Two screws keep an indoor electrical cabinet shut, so that its door opens only with a screwdriver; 6,000 are needed a year. Measured inward from the door's outer face, each passes a 9 mm hole and a bush of 6.5 mm bore that ends at 6.9 mm, then enters a fixed M6 nut between 17 and 21.9 mm; a sleeve 13 mm inside and 16 mm outside supports the door's sheet from behind. The screw is tightened with 2 N m, must unscrew from the nut within 7 mm of travel yet stay on the door, and must find the nut again when its point is up to 1.1 mm off the axis.

The head is 19 mm across, wider than the 16 mm sleeve behind the sheet, so the clamping force goes straight through into the sleeve and does not dish the door. A slot 2.5 mm wide and 2 mm deep takes the screwdriver.

The M6 shank is 25 mm long and fills the whole nut. Its last 2 mm is a cone that ends 2 mm across; in a thread with a 5 mm core it still enters from (5 − 2) / 2 = 1.5 mm off.

Backed out 7 mm, the full thread ends 16 mm behind the door's face, 1 mm clear of the nut. A groove 13.9 mm under the head takes a retaining clip, which then meets the bush and keeps the screw on the door. The thread's 4.8 mm root is the weakest section: 2 / (0.2 × 0.006) = 1.7 kN gives about 94 MPa.

Heading forms the large head from wire without turning it all away. Stainless steel has no coating for the screwdriver to damage.

CAD program (build123d, mm):

```python
"""Door screw."""

from build123d import *

SHEET = 1.9  # 14 gauge
DOOR_SCREW_HEAD, DOOR_SCREW_SLOT = (19, 4, 1.2), (2.5, 2)
DOOR_SCREW_L = 25
DOOR_SCREW_TRAVEL = 7
DOOR_SCREW_D, DOOR_SCREW_POINT, DOOR_SCREW_GROOVE = 6, 2, (5, 0.75)  # M6, grooved for DIN 6799 5; its cone finds the nut from 1.5 mm off
SCREW_GUIDE = (11, 6.5, 5)
DOOR_SCREW_CLIP = SHEET + SCREW_GUIDE[2] + DOOR_SCREW_TRAVEL  # under the head
UP = (Align.CENTER, Align.CENTER, Align.MIN)
DOWN = (Align.CENTER, Align.CENTER, Align.MAX)
CUT = Mode.SUBTRACT


def ring(outer, bore, length):
    with BuildPart() as piece:
        Cylinder(outer / 2, length, align=UP)
        Cylinder(bore / 2, length, align=UP, mode=CUT)
    return piece.part


(d, high, edge), (slot, deep), (root, groove) = DOOR_SCREW_HEAD, DOOR_SCREW_SLOT, DOOR_SCREW_GROOVE
with BuildPart() as screw:
    Cylinder(d / 2, high, align=UP)
    fillet(screw.edges().group_by(Axis.Z)[-1], edge)
    Cylinder(DOOR_SCREW_D / 2, DOOR_SCREW_L, align=DOWN)
    chamfer(screw.edges().group_by(Axis.Z)[0], DOOR_SCREW_POINT)
    with Locations((0, 0, high)):
        Box(d, slot, deep, align=DOWN, mode=CUT)
    with Locations((0, 0, -DOOR_SCREW_CLIP - groove)):
        add(ring(d, root, groove), mode=CUT)

result = screw.part
```
